This service door closes the lower back of a reception robot and carries what staff use there. The battery comes out through its opening.

Datum: floor centre; x backward, z up.
- Opening: 121 mm wide, z 296 to 600, in a curved body whose surface the door continues.
- Two rails inside, their faces at x 172, with M4 nuts at y ±50, z 415 and 560.
- On the centre line: a range sensor at z 350 (16 mm barrel, two screws 24 mm apart), a snap-in switch at z 405 (23 mm hole, 2 mm panel), a charging socket at z 462 (16.2 mm hole, 2 mm panel), and a 60 mm fan at z 540 that blows outward (screws 50 mm apart).
- It comes straight off backward, with one hand tool.
- A knee pushes on its lower edge with 100 N; it may flex, but not break.
- 100 a year.

Four devices need three kinds of seat on a curved wall, so I print the door in PA12: a 3 mm skin with everything grown on its inside.

Switch and socket sit on round flats thinned to 2 mm. The fan has a square seat with a 57 mm duct behind seven slots, and the sensor a block with a 16.4 mm hole.

Four bosses reach in to the rails. Their M4 screws are sunk, with 4 mm of plastic under each head, and are reached from behind.

The lowest screws are at z 415, so the foot hangs free. Two 3 mm ribs run up from it into the bosses, and a third crosses the foot. They are weakest for their load near z 350, where they are about 14 mm deep, skin included. The knee's 100 N × 53 mm gives 5.3 N m there. On the two ribs alone that is about 27 MPa, which PA12 bears, and the skin helps.

The part in CadQuery (millimetres):

```python
"""Lower back panel."""

import math
import cadquery as cq

BODY_ROWS = [  # z, nose x, corner x, corner y, x of the widest place, half width, tail x
    (20, -233, -179, 146, -6, 222, 228),
    (60, -247, -190, 155, -6, 236, 240),
    (110, -256, -200, 160, -5, 247, 248),
    (170, -258, -208, 162, -3, 249, 250),
    (230, -250, -210, 161, 0, 240, 248),
    (290, -238, -205, 159, 8, 216, 232),
    (350, -225, -197, 157, 19, 190, 211),
    (410, -212, -186, 156, 28, 177, 203),
    (480, -197, -172, 154, 33, 172, 203),
    (600, -172, -149, 152, 40, 169, 204),
    (800, -131, -111, 148, 51, 166, 203),
    (1020, -86, -69, 143, 62, 162, 199),
]
CORNER_BLEND, BROW_BLEND, EDGE_BLEND = 26, 25, 22  # legs of the blends: front corners, brow, shoulder's edge
NECK_X, NECK_Z, LEAN = 61, 938, 18  # the neck's foot; the shoulder and the pan axis lean forward together
CROWN, DROOP = 0.0007, 0.001  # the shoulder falls away by so much a mm squared, to the sides and to the back
WALL = 3
SEAM = 1
LAP = 8
SILL, SILL_SLOPE = (-100, 268), 5  # the side panel's lower edge
BACK_HALF, BACK_SPLIT = 60, 600  # two service panels close the back
PANEL_SCREW_Z = (490, 700)
RAIL_X = 172
RAIL_SCREW_Y = 50
RAIL_SCREWS = (35, 180)
FAN_Z = 540
INLET_Z = 462
SWITCH_Z = 405
REAR_SONAR_Z = 350
FAN_PITCH = 50
BACK_FACE, BACK_SEAT = 205, 188  # x of the flats for the buttons, and of the seats inside
BACK_RIB_TOE, BACK_RIB_KNEE = (206, 305), 400  # the lower panel's ribs: x and z of their lower end, and the z where they are deepest
SONAR_D = 16
EYE_L = 12
EYE_PITCH = 24
STRUT_X = (-45, 100)
CLEAR = {2: 2.4, 3: 3.4, 4: 4.5, 5: 5.5, 6: 6.6}
PILOT = 2.2
RAIL_Z = sum(PANEL_SCREW_Z) / 2
SIDES = (-1, 1)  # left, right
FAR = 320


def sin(degrees):
    return math.sin(math.radians(degrees))


def cos(degrees):
    return math.cos(math.radians(degrees))


def tan(degrees):
    return math.tan(math.radians(degrees))


def row_at(z):
    """The body's section at any height, on smooth curves through its rows."""
    k = max(i for i, row in enumerate(BODY_ROWS[:-1]) if row[0] <= z or i == 0)

    def slope(i, c):
        runs = [(b[0] - a[0], (b[c] - a[c]) / (b[0] - a[0])) for a, b in zip(BODY_ROWS, BODY_ROWS[1:])][max(i - 1, 0):i + 1]
        return sum(rate / h for h, rate in runs) / sum(1 / h for h, _ in runs)

    a, b = BODY_ROWS[k], BODY_ROWS[k + 1]
    h = b[0] - a[0]
    t = (z - a[0]) / h
    return [(1 + 2 * t) * (1 - t) ** 2 * a[c] + t * (1 - t) ** 2 * h * slope(k, c) + t * t * (3 - 2 * t) * b[c] + t * t * (t - 1) * h * slope(k + 1, c) for c in range(1, 7)]


def wall_point(u, z):
    """Round the section: u is 0 at the nose, 1 to 2 in the corner's blend, 3 at the widest place and 4 at the tail."""
    if u < 0:
        p = wall_point(-u, z)
        return cq.Vector(p.x, -p.y, z)
    nose, corner_x, corner_y, widest, half, tail = row_at(z)
    if u >= 3:
        return cq.Vector(widest + (tail - widest) * sin(90 * (u - 3)), half * cos(90 * (u - 3)), z)
    front_r = (corner_y**2 + (corner_x - nose) ** 2) / (2 * (corner_x - nose))
    flank_r = ((widest - corner_x) ** 2 + (half - corner_y) ** 2) / (2 * (half - corner_y))
    a = math.degrees(math.asin(corner_y / front_r) - CORNER_BLEND / front_r) * min(u, 1)
    b = math.degrees(math.asin((widest - corner_x) / flank_r) - CORNER_BLEND / flank_r) * min(3 - u, 1)
    front = cq.Vector(nose + front_r * (1 - cos(a)), front_r * sin(a), z)
    flank = cq.Vector(widest - flank_r * sin(b), half - flank_r * (1 - cos(b)), z)
    t = min(max(u - 1, 0), 1)
    reach = (flank - front).Length / 3 / cos((90 - a - b) / 4) ** 2
    p = front + cq.Vector(sin(a), cos(a), 0) * reach
    q = flank - cq.Vector(cos(b), sin(b), 0) * reach
    return front * (1 - t) ** 3 + p * (3 * t * (1 - t) ** 2) + q * (3 * t * t * (1 - t)) + flank * t**3


def wall_top(u):
    """The height where the wall ends and the shoulder's blend begins."""
    z = NECK_Z
    for _ in range(8):
        p = wall_point(u, z)
        z = NECK_Z + (p.x - NECK_X) * tan(LEAN) - CROWN * p.y**2 - DROOP * max(p.x - NECK_X, 0) ** 2
    t = min(max(abs(u) - 1, 0), 1)
    return z - (BROW_BLEND + (EDGE_BLEND - BROW_BLEND) * t * t * (3 - 2 * t))


def skin_point(u, z, depth):
    """A point so deep under the outside of the wall."""
    p = wall_point(u, z)
    normal = (wall_point(u, z + 1e-5) - p).cross(wall_point(u + 1e-5, z) - p).normalized()
    return p - normal * depth


def skin_face(depth):
    """The wall, lofted through rings that lie so deep under the outside."""
    half = [0, 0.2, 0.4, 0.6, 0.8, 0.92, 1, 1.15, 1.32, 1.5, 1.68, 1.85, 2, 2.07, 2.18, 2.35, 2.55, 2.78, 3, 3.14, 3.28, 3.42, 3.56, 3.7, 3.85, 4]
    us = [-u for u in half[:0:-1]] + half
    waist = [wall_point(u, BACK_SPLIT) for u in us]
    run = [0.0]
    for a, b in zip(waist, waist[1:]):
        run.append(run[-1] + (b - a).Length)
    foot = BODY_ROWS[0][0]
    tops = [(u, wall_top(u)) for u in us[:-1]]

    def hoop(v):
        points = [skin_point(u, foot + (top - foot) * v, depth) for u, top in tops]
        return cq.Wire.assembleEdges([cq.Edge.makeSpline(points, periodic=True, parameters=run)])

    body = cq.Solid.makeLoft([hoop(k / 28) for k in range(29)])
    return max(body.Faces(), key=lambda face: face.Area())


def core(depth):
    """All that lies deeper, in the region of the lower back."""
    region = cq.Solid.makeBox(FAR - STRUT_X[1], 160, 500, cq.Vector(STRUT_X[1], -80, 150))
    return cq.Workplane(obj=region.split(skin_face(depth))).solids("<X")


def sill_z(x, up):
    return SILL[1] + (x - SILL[0]) * tan(SILL_SLOPE) + up / cos(SILL_SLOPE)


def on_back(x, z=0):
    """A workplane that looks backward, with y to its right and z up."""
    return cq.Workplane("YZ", origin=(x, 0, z))


def button_seat(panel, z, flat, hole, t):
    """A flat in the back panel, t thick, for a panel switch."""
    return (
        panel.union(on_back(BACK_FACE, z).circle(flat / 2).extrude(-LAP))
        .cut(on_back(BACK_FACE, z).circle(flat / 2).extrude(LAP))
        .cut(on_back(BACK_FACE - t, z).circle(flat / 2 - 3).extrude(-LAP))
        .cut(on_back(BACK_FACE, z).circle(hole / 2).extrude(-LAP))
    )


# A service panel; four screws hold it to the back rails, and it comes off straight backward.
top = BACK_SPLIT - SEAM / 2
opening = (
    cq.Workplane("XZ")
    .polyline([(STRUT_X[1], sill_z(STRUT_X[1], SEAM / 2)), (FAR, sill_z(FAR, SEAM / 2)), (FAR, top), (STRUT_X[1], top)])
    .close()
    .extrude(BACK_HALF - SEAM / 2, both=True)
)
panel = core(0).cut(core(WALL)).intersect(opening)

rail_seats = [(s * RAIL_SCREW_Y, RAIL_Z - z) for s in SIDES for z in RAIL_SCREWS]
bosses = on_back(RAIL_X).pushPoints(rail_seats).circle(6.5).extrude(40)

# ribs: one across the foot, and one up each row of screws into their bosses
(x, z), top = BACK_RIB_TOE, RAIL_Z - RAIL_SCREWS[0]
ribs = cq.Workplane("XY").box(FAR - x, 2 * RAIL_SCREW_Y, WALL, centered=(False, True, False)).translate((x, 0, z))
for s in SIDES:
    ribs = ribs.union(
        cq.Workplane("XZ", origin=(0, s * RAIL_SCREW_Y, 0))
        .polyline([(x, z), (FAR, z), (FAR, top), (RAIL_X + SEAM, top), (RAIL_X + SEAM, BACK_RIB_KNEE)])
        .close()
        .extrude(WALL / 2, both=True)
    )

# a square seat for the fan, with a duct, and a block for the sensor
side, duct = 62, 57
fan_seat = on_back(BACK_SEAT, FAN_Z).rect(side, side).circle(duct / 2).extrude(30)
sonar_x = wall_point(4, REAR_SONAR_Z).x - (EYE_L + 1)
sonar_seat = on_back(sonar_x, REAR_SONAR_Z).rect(EYE_PITCH + 7, SONAR_D + 4).extrude(2 * EYE_L)

inside = bosses.union(ribs).union(fan_seat).union(sonar_seat).intersect(core(WALL / 2))
panel = panel.union(inside)

# screws to the rails
panel = panel.cut(on_back(RAIL_X + 4).pushPoints(rail_seats).circle(8.5 / 2).extrude(40 - 4))
panel = panel.cut(on_back(RAIL_X).pushPoints(rail_seats).circle(CLEAR[4] / 2).extrude(40))

panel = button_seat(panel, SWITCH_Z, 38, 23, 2)
panel = button_seat(panel, INLET_Z, 32, 16.2, 2)

# the fan's screws, and slots through the wall
panel = panel.cut(on_back(BACK_SEAT, FAN_Z).rarray(FAN_PITCH, FAN_PITCH, 2, 2).circle(PILOT / 2).extrude(10.5))
for k in range(-3, 4):
    length = 2 * math.sqrt((duct / 2 - 2) ** 2 - (k * duct / 8) ** 2)
    panel = panel.cut(on_back(BACK_SEAT, FAN_Z + k * duct / 8).slot2D(length, 3.5).extrude(30))

# a hole for the sensor's barrel and two for its screws
panel = panel.cut(on_back(sonar_x, REAR_SONAR_Z).circle((SONAR_D + 0.4) / 2).extrude(2 * EYE_L))
panel = panel.cut(on_back(sonar_x, REAR_SONAR_Z).rarray(EYE_PITCH, 1, 2, 1).circle(PILOT / 2).extrude(9))

result = panel
```
